This is the last intermediate gear in the wheel drive of a robot vacuum. It turns freely on a fixed steel pin, Ø2, between two walls 9.7 mm apart. Heights start at the lower wall.

- Driver: a PA6 pinion with 12 teeth, module 0.8, 20 degrees, profile shift +0.3, 18.4 mm away, at height 0.3 to 5.4. Above it, from 5.4 to 9.4, turns its own wheel of Ø23.6.
- Driven: a PA6 gear with 38 teeth, module 0.8, shift -0.3, 20 mm away, at 5.2 to 9.4. Below it sits its Ø10 hub.
- Reduction from the driver: 34:12. To the driven gear: 38:12.
- Torque on this gear: 0.05 N m running, 0.19 N m peak, at about 260 rpm.
- Quiet running with one greasing for life, in a closed case.
- 120,000 a year.

The centre distances and ratios leave 34 teeth below and 12 above, both in module 0.8. They are moulded as one piece, so no joint has to carry the torque. Acetal runs well on the steel pin and against the PA6 neighbours.

- The wheel is 4 mm wide and the whole gear 9.1 high, which leaves 0.6 of end play.
- The wheel has a shift of -0.3 and the pinion +0.3. They cancel the mating shifts, and the small pinion gets thicker roots.
- At peak the pinion carries 0.19 / 0.0048 = 39.6 N. On a 4.2 mm face with a form factor of 0.25 that is about 47 MPa, below acetal's yield of roughly 65.
- A ring-shaped recess, 2 deep, leaves a 2 mm web, so the wheel cools evenly and stays round.
- The bore is 2.2, for free running on the pin.

CAD program (CadQuery, mm):

```python
"""Third gear. z = 0 is the underside of its wheel, 0.3 above the lower wall."""

from math import acos, cos, degrees, pi, radians, sin, tan
import cadquery as cq


def polar(radius, angle):
    return radius * cos(radians(angle)), radius * sin(radians(angle))


BACKLASH, SHIFT, PRESSURE_ANGLE = 0.12, 0.3, 20
PIN_D = 2
WHEEL_STAGES = [(0.5, 12, 28), (0.6, 13, 38), (0.8, 12, 34), (0.8, 12, 38)]  # module, driver, follower: 61 to 1
GEAR_H = 9.1
CLUSTER_W = 4


def tip_radius(module, teeth, shift):
    return module * (teeth / 2 + 1 + shift - max(shift, 0) / 3)


def involute(module, teeth, shift):
    """A spur gear with a tooth on the x axis."""
    alpha, pitch = radians(PRESSURE_ANGLE), module * teeth / 2
    base, tip, root = pitch * cos(alpha), tip_radius(module, teeth, shift), pitch - module * (1.25 - shift)
    foot = max(base, root)

    def half(r):
        roll = acos(min(base / r, 1))
        return degrees((pi / 2 + 2 * shift * tan(alpha)) / teeth - BACKLASH / 4 / pitch + tan(alpha) - alpha - tan(roll) + roll)

    step = 360 / teeth
    outline = cq.Workplane("XY").moveTo(*polar(foot, -half(foot)))
    for k in range(teeth):
        at = step * k
        rise, fall = [[polar(r, at + way * half(r)) for r in (foot, (foot + tip) / 2, tip)] for way in (-1, 1)]
        outline = outline.threePointArc(rise[1], rise[2]).lineTo(*fall[2]).threePointArc(fall[1], fall[0])
        if foot - root > 0.05:
            outline = outline.lineTo(*polar(root, at + half(foot))).lineTo(*polar(root, at + step - half(foot)))
        if k < teeth - 1:
            outline = outline.lineTo(*polar(foot, at + step - half(foot)))
    return outline.close()


def cluster_gear(wheel_stage, pinion_stage, width, height, shifts=(-SHIFT, SHIFT)):
    """A wheel with the next stage's pinion on top; it runs on a steel pin."""
    wheel = involute(wheel_stage[0], wheel_stage[2], shifts[0]).extrude(width)
    pinion = involute(pinion_stage[0], pinion_stage[1], shifts[1]).extrude(height - width).translate((0, 0, width))
    root = wheel_stage[0] * (wheel_stage[2] / 2 - 1.6)
    depth = width - 2
    lean = depth * tan(radians(3))
    pocket = (
        cq.Workplane("XZ")
        .polyline([(3.2, 0), (root - 2, 0), (root - 2 - lean, depth), (3.2 + lean, depth)])
        .close()
        .revolve(360, (0, 0), (0, 1))
    )
    bore = cq.Workplane("XY").circle((PIN_D + 0.2) / 2).extrude(height)
    return wheel.union(pinion).cut(pocket).cut(bore)


result = cluster_gear(*WHEEL_STAGES[2:4], CLUSTER_W, GEAR_H)
```
